On the chest of a reception robot sits a domed emblem in two colours, split by a level plane, and this is its upper piece. Its neighbour below has a flat top on that plane, 120 mm wide and standing 36 mm out from the chest; behind is the doubly curved chest wall, 3 mm thick, with two 8 mm holes 25 mm to each side of the middle and 11 mm above the plane. It carries no load beyond a visitor's touch, must look smooth at arm's length, and may rise no more than 40 mm above the plane; we need 60 a year.

The back has to follow a doubly curved wall and the front is a dome, so there is no flat stock to start from, and 60 a year won't pay for a mould. I print it in resin, which gives a fine surface to sand and paint. As a separate piece it is painted in its own colour, without masking.

The dome is a quarter of an ellipsoid, 120 wide, with its centre 10 mm behind the chest surface. The edge therefore meets the chest at a definite angle and doesn't thin out to a feather. It is solid; the whole quarter ellipsoid would be 95 cm³, so it stays below about 110 g.

The back is cut to the chest's own surface, less 0.1 mm for adhesive. Two 7.7 mm pegs enter the 8 mm holes by the wall's 3 mm and hold the piece level while the bond sets.

The part in build123d (millimetres):

```python
"""Badge, drawn in its place on the body: z counts from the floor, y from the seam between the body's front and back, and the level plane is z = 641.
x = 0 is the middle; the chest faces -y, and its surface at that plane lies at about y = -166."""

import math
from functools import cache
from build123d import *

WALL = 3
GLUE = 0.1
DECK_Z = 210
SEAM_SHIFT = 6  # each half ends this far short of its widest line, for draft
TORSO_ROWS = [  # z, half width, depth of the front, depth of the back, fullness
    (210, 154, 90, 90, 0.2), (290, 197, 150, 138, 0.07), (400, 222, 196, 174, 0),
    (500, 222, 200, 177, 0), (620, 206, 173, 153, 0), (740, 183, 127, 104, 0)]
ARM_TOP_Z = 745
BADGE_Z = 641
BADGE_W = 120
BADGE_UP = 30
BADGE_OUT = 36
BADGE_SUNK = 10
BADGE_PEG, BADGE_PEG_X, BADGE_PEG_Z = 8, 25, 11


def sin(a):
    return math.sin(math.radians(a))


def cos(a):
    return math.cos(math.radians(a))


def steps(first, last, count):
    return [first + (last - first) * k / (count - 1) for k in range(count)]


def through(rows, s):
    """The sizes at s, on the smooth curve through the rows."""
    weights = [math.prod((s - o[0]) / (r[0] - o[0]) for o in rows if o is not r) for r in rows]
    return [sum(w * r[k] for w, r in zip(weights, rows)) for k in range(1, len(rows[0]))]


def under(skin, t, z, depth):
    """The point that lies depth under a skin, square to it."""
    normal = (skin(t + 0.01, z) - skin(t - 0.01, z)).cross(skin(t, z + 0.01) - skin(t, z - 0.01)).normalized()
    return skin(t, z) + normal * depth


def section_of(skin, z, depth, flat=False):
    """A closed section of a skin; it starts behind the seam."""
    points = [under(skin, t, z, depth) for t in range(-90, 270, 15)]
    if flat:
        points = [Vector(p.X, p.Y, z) for p in points]
    return Wire([Edge.make_spline(points, periodic=True, parameters=list(range(len(points) + 1)))])


def rods(places, d, z0, z1, mode=Mode.ADD):
    add([Solid.make_cylinder(d / 2, z1 - z0, Plane.XY.offset(z0)).moved(p) for p in places], mode=mode)


FRONT = 1
FACING = Rot(90, 0, 0)  # z out of the front, y up


def torso_skin(side):
    """The front or the back of the body, both drawn toward -y. t runs from the side (0) over the middle (90)."""
    def skin(t, z):
        sizes = through(TORSO_ROWS, z)
        a, b, full = sizes[0], sizes[side] + SEAM_SHIFT, sizes[3]
        return Vector(a * cos(t) * (1 + full * sin(t) ** 2), SEAM_SHIFT - b * sin(t) * (1 + full * cos(t) ** 2), z)
    return skin


@cache
def egg(side, depth, short=0):
    """Half of the body's envelope, depth under its skin. It runs on past the soles and the neck."""
    heights = steps(DECK_Z - 35, ARM_TOP_Z + 35, 23)
    whole = Solid.make_loft([section_of(torso_skin(side), z, depth, z in (heights[0], heights[-1])) for z in heights])
    return whole.split(Plane.XZ.offset(short), Keep.TOP)


def on_torso(side, x, z):
    return torso_skin(side)(math.degrees(math.acos(x / through(TORSO_ROWS, z)[0])), z)


BADGE_PEGS = {way: [Location((x, on_torso(FRONT, x, z).Y, z)) * FACING for x in (-BADGE_PEG_X, BADGE_PEG_X) for z in [BADGE_Z + way * BADGE_PEG_Z]] for way in (1, -1)}
way = 1
height = BADGE_UP + 3

with BuildPart() as dome:
    with BuildSketch():
        Ellipse(BADGE_W / 2, BADGE_OUT + BADGE_SUNK)
        split(bisect_by=Plane.XZ, keep=Keep.BOTTOM)
    revolve(axis=Axis.X)
with BuildPart() as half:
    with Locations((0, on_torso(FRONT, 0, BADGE_Z).Y + BADGE_SUNK, BADGE_Z)):
        add(dome.part.transform_geometry(Matrix([[1, 0, 0, 0], [0, 1, 0, 0], [0, 0, height / (BADGE_OUT + BADGE_SUNK), 0]])))
    split(bisect_by=Plane.XY.offset(BADGE_Z), keep=Keep.TOP if way > 0 else Keep.BOTTOM)
    add(egg(FRONT, -GLUE), mode=Mode.SUBTRACT)
    rods(BADGE_PEGS[way], BADGE_PEG - 0.3, -WALL, 5)

result = half.part
```
